- Seals the lid-like front panel of a robot's connector box against dust and splashing water, IP54.
- Datum: the centre of the box's rim. The rim is machined flat, 360 × 146 mm outside, with walls 10 mm wide at the ends and about 11.5 mm along the sides.
- The panel is a flat 4 mm steel plate of the same outline.
- Eight M5 screws pull it down, at x ±159 and ±53, y ±67.5 mm. None stand on the short ends.
- Expect oily dust, and a panel that comes off now and then for service.
- 100 a year, with no money for moulds.

Both faces are flat, so a flat frame seals them, and it can be cut from sheet rubber by laser. NBR stands up to the oil.

The sheet is 2 mm thick and is squeezed to about 1.6 mm, a fifth of its thickness. That takes up small unevenness in the rim, and a 4 mm panel can press it without much bowing between screws.

The frame follows the rim's outline, with 16 mm corners, and is 12 mm wide, so that it covers the whole wall. The screws pass through 5.5 mm holes in it, which also hold it in place while the panel goes on. Beside each hole 2.75 mm of rubber remains outside and 3.75 mm inside. The short ends have no screw over 135 mm, so they are the place to watch in the water test.

The model, in CadQuery:

```python
"""Panel gasket."""

import cadquery as cq

CLEARANCE = {3: 3.4, 4: 4.5, 5: 5.5, 6: 6.6, 8: 9, 10: 11, 12: 13.5, 16: 17.5, 20: 22}


def grid(w, h):
    return tuple((x, y) for x in sorted({-w / 2, w / 2}) for y in sorted({-h / 2, h / 2}))


BOX = (360, 146, 110)
GASKET = 2
PANEL_SCREWS = grid(318, 135) + grid(106, 135)
PANEL_SCREW_D = 5

opening = (
    cq.Workplane("XY")
    .rect(BOX[0] - 24, BOX[1] - 24)
    .extrude(GASKET)
    .edges("|Z")
    .fillet(12)
)

gasket = (
    cq.Workplane("XY")
    .rect(*BOX[:2])
    .extrude(GASKET)
    .edges("|Z")
    .fillet(16)
    .cut(opening)
    .faces(">Z")
    .workplane(origin=(0, 0, 0))
    .pushPoints(PANEL_SCREWS)
    .hole(CLEARANCE[PANEL_SCREW_D])
)

result = gasket
```
